- Two of these, on opposite sides of a sliding tube, hold an extending shaft at any length.
- Datum: the sliding tube's rear end face; distances run forward.
- Room: between the sliding tube, 8 mm outside, and a fixed stainless tube of 9.2 mm bore, greased.
- A plug's head backs the shoe at the datum. A 2 mm hole through the sliding tube's 0.4 mm wall, centred at 2 mm, can locate it. Beneath the hole, a groove from 2.1 to 3.9 mm leaves space down to 3.15 mm from the axis.
- The pair should drag 5 to 8 N at a friction of 0.16.
- At full travel the shoe's front strikes a lip and must keep the plug's head at least 16 mm from it.
- Load on the stop: 25 N a shoe.
- 400,000 a year.

A spring must work in a 0.6 mm gap, so it is thin strip: 0.2 mm phosphor bronze, spring temper, made in a progressive die.

A 2 mm spine carries two wings of 2.5 mm inside radius. Their tips stand on the sliding tube and their crowns press on the fixed bore. Each wing is formed 8° tighter than it sits. I estimate 9 N a wing, so the four wings of a pair drag 4 × 9 × 0.16 = 5.8 N, to be confirmed on samples.

The shoe is 18.5 mm long, which sets the distance between plug and lip. At its rear the spine is cut away for 3.4 mm round a hook 1.2 mm wide. The hook bends inward at 0.4 mm, two thicknesses, passes through the hole and ends 0.17 mm above the groove's floor. The section left there is 1.5 mm², so the 25 N stop load gives 17 MPa.

The part in CadQuery (millimetres):

```python
"""Friction shoe, drawn as it sits between the tubes; each wing is formed 8° tighter. Spine's outer face on z = 0, rear edge on y = 0; wings and hook rise toward the shaft's axis."""

import math

import cadquery as cq

SHOE_L, SHOE_T, SPINE_W = 18.5, 0.2, 2  # the length keeps the plug's head 18.5 mm from the lip
WING_R, WING_ANGLE, WING_TIP = 2.5, 74, 0.4
HOOK_W, HOOK_R, HOOK_L, HOOK_SET, RELIEF_W = 1.2, 0.4, 0.4, 3, 0.4

angle = math.radians(WING_ANGLE)
outer_r = WING_R + SHOE_T

# Half of the spine with one wing, mirrored to the other side
shoe = (
    cq.Workplane("XZ")
    .lineTo(SPINE_W / 2, 0)
    .tangentArcPoint((outer_r * math.sin(angle), outer_r * (1 - math.cos(angle))))
    .polarLine(WING_TIP, WING_ANGLE)
    .polarLine(SHOE_T, WING_ANGLE + 90)
    .polarLine(WING_TIP, WING_ANGLE + 180)
    .tangentArcPoint((SPINE_W / 2, SHOE_T), relative=False)
    .lineTo(0, SHOE_T)
    .close()
    .extrude(-SHOE_L)
    .mirror("YZ", union=True)
)

# Relief around the hook
shoe = shoe.cut(
    cq.Workplane("XY").box(HOOK_W + 2 * RELIEF_W, 2 * (HOOK_SET + RELIEF_W), 4 * SHOE_T)
)

hook = (
    cq.Workplane("YZ")
    .moveTo(HOOK_SET + RELIEF_W, 0)
    .lineTo(HOOK_SET, 0)
    .tangentArcPoint((-(HOOK_R + SHOE_T), HOOK_R + SHOE_T))
    .line(0, HOOK_L)
    .line(SHOE_T, 0)
    .line(0, -HOOK_L)
    .tangentArcPoint((HOOK_R, -HOOK_R))
    .lineTo(HOOK_SET + RELIEF_W, SHOE_T)
    .close()
    .extrude(HOOK_W / 2, both=True)
)

result = shoe.union(hook)
```
